One part carries a tilling robot's power electronics, about 15 kg with cables, and cools the motor controllers and the converter through their bases. Allow 3 g.

Datum: the middle of four M5 threads at (±277, ±310) mm, in rails whose ledges reach 30 mm in from hull walls 590 mm apart. The battery is 27 mm below the ledges.

Units by middle, with M5 feet: controllers (±190, 260), ±58 in x; heat sink (0, 260), ±111 in x; converter (0, −270), ±58 in x; isolator (120, −270), ±36 in x; junction blocks (±200, −200), ±103 in y; power box (0, −45), at (±138, ±85).

Fasteners up to 10.5 mm across stand up to 4 mm below the power box's floor. From its middle: (±47, 88), (±89, 88), (±110, 64), (±110, 4), (±26, 64), (±26, 4), (68, 64), (68, 4), (110, −13), (110, −99), (26, −15), (26, −75).

Heat and flatness lead here. Aluminium 5052 spreads the heat of controllers and converter over the whole plate, and a plain flat sheet gives their bases full contact.

At 580 x 680 mm it leaves 5 mm to each hull wall and lies 25 mm deep on the rails. I take 4 mm. With its own 4.2 kg the plate bears 565 N under 3 g. Spread over the 554 mm between the screws, this bends it with 39 N m, or 22 MPa. It sags by about 5 mm, and the battery is 27 mm away.

The units are screwed down from above, with the battery close below, so the plate holds its own M5 clinch nuts in eighteen 6.4 mm holes. The outline is laser-cut, and these holes are drilled to suit the nuts.

Eighteen 12 mm holes swallow the fasteners under the power box, so that it sits flat. The four rail holes are 6 mm for M5 screws, which allows for rails that are welded slightly out of place.

The part in FreeCAD (millimetres):

```python
"""Tray. The brief's datum is at (0, -170) here, and z = 0 is the underside, which lies on the rails."""

import math
import FreeCAD as App
import Part
from FreeCAD import Vector


def polar(r, degrees, centre=(0, 0)):
    return centre[0] + r * math.cos(math.radians(degrees)), centre[1] + r * math.sin(math.radians(degrees))


def corners(dx, dy, centre=(0, 0)):
    return [(centre[0] + a * dx / 2, centre[1] + b * dy / 2) for a, b in ((-1, -1), (1, -1), (1, 1), (-1, 1))]


def flip(*points):
    """The same points on the other side of the robot."""
    return [(-p[0], *p[1:]) for p in points]


CLEAR = {3: 3.4, 4: 4.5, 5: 5.5, 6: 6.6, 8: 9, 10: 11, 12: 13.5, 20: 21}  # ISO 273
CLINCH = {4: (5.4, 7.9, 2), 5: (6.4, 8.7, 2), 6: (8.7, 11, 4)}  # hole, body, height
SIDES = (-1, 1)
HULL_X = 295
POLE_X = 110
TRAY = (580, 680)
TRAY_T = 4
TRAY_Y = -170
TRAY_SCREWS = [(side * (HULL_X - 18), TRAY_Y + y) for side in SIDES for y in (-310, 310)]
BOX = (300, 230)
BOX_SCREWS = corners(BOX[0] - 24, BOX[1] - 60)
POWER_AT = (0, -215)
BUS_X = (26, 68, POLE_X)
BUS_Y = 88
FUSE_AT = (POLE_X, -56)
CONTACTOR_AT = (POLE_X, 34)
FUSE_POSTS = 25
SMALL_POSTS = 14
SMALL_FUSE_AT = (BUS_X[0], FUSE_AT[1] + FUSE_POSTS - SMALL_POSTS)
BRANCH_FUSES = [(x, CONTACTOR_AT[1]) for x in (-BUS_X[0], *BUS_X[:2])]
DRIVER_Y = 90
TRAVEL_DRIVER = (100, 130, 50)
DRIVER_X = 190
HEAT_SINK = (206, 130, 80)
CONVERTER, CONVERTER_AT = (100, 90, 50), (0, -440)
ISOLATOR, ISOLATOR_AT = (56, 64, 55), (POLE_X + 10, -440)
JUNCTION = (190, 44, 24)
FRONT_JUNCTION = (-200, -370)
SAFETY_JUNCTION = (200, -370)
FOOT = 16


def holes(d, points, reach=40):
    """Holes square to the XY plane, through all that lies within reach of it."""
    return [Part.makeCylinder(d / 2, 2 * reach, Vector(x, y, -reach)) for x, y in points]


def feet(size, at=(0, 0), turn=0):
    return [polar(side * (size[0] + FOOT) / 2, turn, at) for side in SIDES]


TRAY_UNITS = [("Travel controller", TRAVEL_DRIVER, (-DRIVER_X, DRIVER_Y), 0), ("Travel controller", TRAVEL_DRIVER, (DRIVER_X, DRIVER_Y), 0), ("Heat sink", HEAT_SINK, (0, DRIVER_Y), 0),
              ("Converter", CONVERTER, CONVERTER_AT, 0), ("Isolator", ISOLATOR, ISOLATOR_AT, 0), ("Junction block", JUNCTION, FRONT_JUNCTION, 90), ("Junction block", JUNCTION, SAFETY_JUNCTION, 90)]
FUSE = (70, 30, 34)
SMALL_FUSE = (44, 22, 34)
CONTACTOR = (44, 52, 34)
POWER_UNITS = [("Fuse", FUSE, FUSE_AT, 90), ("Converter fuse", SMALL_FUSE, SMALL_FUSE_AT, 90), *[("Contactor", CONTACTOR, at, 90) for at in (CONTACTOR_AT, *flip(CONTACTOR_AT))],
               *[(name, SMALL_FUSE, at, 90) for name, at in zip(("Lift fuse", "Travel fuse", "Travel fuse"), BRANCH_FUSES)]]
POWER_NUTS = [p for _, *unit in POWER_UNITS for p in feet(*unit)]
TRAY_NUTS = [p for _, *unit in TRAY_UNITS for p in feet(*unit)] + [(POWER_AT[0] + x, POWER_AT[1] + y) for x, y in BOX_SCREWS]
STANDS = [(side * (a + b) / 2, BUS_Y) for side in SIDES for a, b in zip(BUS_X, BUS_X[1:])]  # busbar supports in the power box, clear of cable lugs that are 22 wide

# also the cooling plate of the travel controllers and the converter
tray = Part.makeBox(*TRAY, TRAY_T, Vector(-TRAY[0] / 2, TRAY_Y - TRAY[1] / 2, 0))
tray = tray.makeFillet(15, [e for e in tray.Edges if e.BoundBox.ZLength > TRAY_T / 2])
tray = tray.cut(
    holes(CLEAR[5] + 0.5, TRAY_SCREWS)
    + holes(CLINCH[5][0], TRAY_NUTS)
    + holes(12, [(POWER_AT[0] + x, POWER_AT[1] + y) for x, y in STANDS + POWER_NUTS])
)

result = tray
Part.show(result)
```
